- Lower half of a solder-wire cutter: a knife slides across its face, and the cut piece drops through it.
- Datum: the wire's axis and the face that the knife slides on.
- Wire: 0.8 to 1.2 mm, fed down from a nozzle with a 1.5 mm exit, 0.5 mm above the face.
- Knife: hardened, pressed down with about 4 N. Open, its edge stands 1.2 mm from the axis. It is pushed with up to 88 N.
- Seat: an aluminium block with an 8 mm H7 bore, 6 mm deep; a 3.05 mm hole goes on through its floor.
- Below: a pipe of 3 mm outside and 1.6 mm bore butts against the die.
- One cut for each solder joint. 200 a year.

A hard knife slides on this face at every joint, so the face must be hard and flat. I turn the die from O1, harden it, and grind its seat and its face.

The bore is 1.6 mm, the same as the pipe below, so the piece meets no step on its way down. At the top it opens to 2 mm with a short 45° cone. That is 0.25 mm wider all round than the nozzle's exit, so the wire's tip can't catch on the rim. It still ends 0.2 mm short of the open knife's edge.

The outside is 8.03 mm, a 0.03 mm press in the 8 mm seat, with a 0.4 mm lead-in at the bottom to start it straight. At 6 mm high it stands on the seat's floor with its face flush with the block. No screw is needed, and none would fit under the knife.

The model, in CadQuery:

```python
"""Die."""

import cadquery as cq

DIE_D = 8
DIE_HIGH = 6
DIE_GRIP = 0.03
PIPE_BORE = 1.6
DIE_MOUTH = 2


def turned(*corners):
    """Half section of a round piece, as (diameter, z)."""
    return cq.Workplane("XZ").polyline([(d / 2, z) for d, z in corners]).close()


tight = DIE_D + DIE_GRIP
die = turned(
    (DIE_MOUTH, 0),
    (tight, 0),
    (tight, 0.4 - DIE_HIGH),
    (tight - 0.8, -DIE_HIGH),
    (PIPE_BORE, -DIE_HIGH),
    (PIPE_BORE, (PIPE_BORE - DIE_MOUTH) / 2),
).revolve(360, (0, 0, 0), (0, 1, 0))

result = die
```
